This bracket carries the lid lock under a benchtop centrifuge's deck, where spilt liquid may drip on it. We need 3,000 a year.

Millimetres from the catch's pivot at the bracket's front face; x right, y up, z forward:

- Ceiling: y 47; two M4 screws from above at x ±10.5, z 10.5.
- Lid's striker: 2 thick, falls along x 0 across the bracket's plane. Shut, its tip is at y 23; it must stop 1 lower.
- Catch: M4 pivot screw, pulled up with 108 N (100 N on the lid × 277 / 256).
- Solenoid: tapped M4 at x 33 and 61, y -30.
- Its 12 mm plunger: axis y -30, z 16.8; rests at x 97, where a 5 mm pin must reach its end.
- Catch spring: same axis, seated at x -20 on a 4 mm stud.
- M3 switch screws: behind (24.4, 7.15), (46.6, 17.45); in front (-16.75, -3.6), (-27.05, 18.6).
- Leads of the switch behind: held by a cable tie at (6, -43).

Nearly everything here mounts on one plane, so the bracket is a flat plate with four ears bent forward. It is laser-cut from 2 mm galvanised steel, which stands drips and needs no press tool at 3,000 a year.

Two ears lie under the ceiling. The lid's pull presses them against it, so the screws do not carry that load. The plate beside the striker's slot has 2 × 15.5 × 2 = 62 mm², which gives 108 / 62 = 1.7 MPa before bending.

The slot is 5 mm wide, 1.5 mm clear on each side of the striker. Its floor at y 22 is the striker's stop.

The left ear holds the spring's stud. The right ear ends 3 mm behind the plunger's axis: it stops the plunger's rear edge, and a 5 mm pin passes in front of it.

Two millimetres of sheet hold under three turns of M4. The pivot and ceiling screws therefore get clinch nuts in 5.4 mm holes, and the switches M3 ones in 4.2 mm holes.

The part in build123d (millimetres):

```python
"""Lock frame. The origin is on the pivot's axis at the plate's back, so z is 2 more here than in the brief."""

from build123d import *

WALL = 3
LEDGE = 186
CEILING = LEDGE - WALL
CLEAR_M4 = 4.5
SHEET = 2
BEND_R = 2
CLINCH_HOLE = 5.4
CLINCH_M3 = 4.2
LOCK_Y, PIVOT_Z, HOOK, TAIL, STROKE, OVERTRAVEL = 133, 136, 28, 30, 6, 1
CATCH_EDGE, FRAME_EDGE, PUSH_Z, EAR_H = 11, -18, SHEET + 16.8, 22
TAB_X = CATCH_EDGE + BEND_R + SHEET
SOLENOID, SOLENOID_HOLES = Pos(TAB_X + 38 - STROKE, -TAIL, SHEET), GridLocations(28, 0, 2, 1).locations
PLUNGER_END = TAB_X + 82
STRIKER_BAR = 5
LOCK_SCREWS = [(x, LOCK_Y + 12.5) for x in (-10.5, 10.5)]
SWITCH, SWITCH_HOLES = Pos(35.5, HOOK - STRIKER_BAR - 10.7) * Rot(0, 180, 0), [Pos(-11.1, 5.15), Pos(11.1, -5.15)]
SWITCH_T = 10.3
CATCH_SWITCH = Plane((-21.9, 7.5, SHEET + SWITCH_T), (0, 1, 0), (0, 0, -1)).location
LOCK_TIE = (6, -TAIL - 13)
DOWN = (Align.CENTER, Align.CENTER, Align.MAX)
CUT = Mode.SUBTRACT
ALONG_X = Rot(0, 90, 0)


def flange(width, length, angle=90):
    """A bend and its straight leg, rising from a sheet edge that lies on the y axis and looks toward +x."""
    with BuildPart() as body:
        with BuildSketch(Plane.YZ):
            Rectangle(width, SHEET, align=(Align.CENTER, Align.MIN))
        revolve(axis=Axis((0, 0, SHEET + BEND_R), (0, -1, 0)), revolution_arc=angle)
        with Locations(Pos(0, 0, SHEET + BEND_R) * Rot(0, -angle, 0) * Pos(length / 2, 0, -BEND_R)):
            Box(length, width, SHEET, align=DOWN)
    return body.part


top, end, low = CEILING - PIVOT_Z - BEND_R - SHEET, PLUNGER_END - BEND_R, -TAIL - 20
with BuildPart() as frame:
    with BuildSketch():
        Polygon((FRAME_EDGE, -TAIL - 10), (-3, low), (end, low), (end, 16 - TAIL), (54, 25), (-FRAME_EDGE, 25), (-FRAME_EDGE, top), (FRAME_EDGE, top),
                (FRAME_EDGE, 25), (-33, 25), (-33, -12), (FRAME_EDGE, -12), align=None)
        with Locations((0, HOOK - STRIKER_BAR - OVERTRAVEL)):  # guides the striker and stops it
            RectangleRounded(5, top, 0.3, align=(Align.CENTER, Align.MIN), mode=CUT)
        Circle(CLINCH_HOLE / 2, mode=CUT)
        with Locations(LOCK_TIE), GridLocations(7, 0, 2, 1):
            Rectangle(3, 6, mode=CUT)  # bar for a cable tie
    extrude(amount=SHEET)
    with Locations((end, -TAIL)):  # stops the plunger, and leaves its end free for a release pin
        add(flange(16, PUSH_Z - 7))
    with Locations(Location((FRAME_EDGE, -TAIL, 0), 180)):
        add(flange(16, EAR_H))
    with Locations([Location((s * (2.5 - FRAME_EDGE) / 2, top, 0), 90) for s in (-1, 1)]):
        add(flange(-FRAME_EDGE - 2.5, 16))
    with Locations(Pos(0, -TAIL, PUSH_Z) * ALONG_X):
        Hole(2)  # for the spring's guide
    with Locations([Pos(x, top, y - LOCK_Y) * Rot(90, 0, 0) for x, y in LOCK_SCREWS]):
        Hole(CLINCH_HOLE / 2)
    with Locations([SOLENOID * p for p in SOLENOID_HOLES]):
        Hole(CLEAR_M4 / 2)
    with Locations([s * p for s in (SWITCH, CATCH_SWITCH) for p in SWITCH_HOLES]):
        Hole(CLINCH_M3 / 2)

result = frame.part
```
